- Two of these stand at the foot of a robot's column, under a 228 kg counterweight that runs inside it.
- Normal use: the weight never touches them. With its belt off, it may stand on them, 1.1 kN each.
- Accident: the belt breaks and the weight falls 2.43 m. That is 5.4 kJ, shared by the two. Cables lie below and must not be hit.
- Datum: top face of the cross beam that carries them, 40 wide.
- Each is centred on the beam's width, 125 from the column's middle.
- The plate that lands on them is 40 thick and 300 wide, directly above the beam.
- In service the weight's underside comes down to 120 above the datum at the worst.
- 300 a year.

Each rest must take 2.7 kJ once. A solid block 40 square would give way only at about 376 kN (1,600 mm² × 235 MPa), and pass all of that on to the beam. A thin tube folds up instead and holds a fairly steady force.

I take 40 × 40 × 3 square tube in S235, a soft steel that folds without cracking. I estimate 80 kN while it crumples, still to be tested. Then 2.7 kJ / 80 kN is 34 mm, about a third of its length, so it doesn't go solid.

The length is 110, which leaves 10 under the weight at its lowest working point. The width matches both the beam and the plate that lands. Standing loads are trivial: 1.1 kN on some 430 mm² is under 3 MPa. The piece is a plain saw cut, square at both ends, and is welded down.

The model, in build123d:

```python
"""Weight rest."""

from build123d import *

GUIDE_Z = (495, 3530)
REST_W = 40
REST_WALL = 3
REST_BEAM_H = 60
REST_BEAM_Z = 325

# The counterweight stands on two of these tubes while its belt is off. If it falls from the top (5.4 kJ), they crumple by 35 at 80 kN each
with BuildPart() as rest:
    with BuildSketch():
        RectangleRounded(REST_W, REST_W, 1.5 * REST_WALL)
        RectangleRounded(REST_W - 2 * REST_WALL, REST_W - 2 * REST_WALL, REST_WALL / 2, mode=Mode.SUBTRACT)
    extrude(amount=GUIDE_Z[0] - REST_BEAM_Z - REST_BEAM_H)

result = rest.part
```
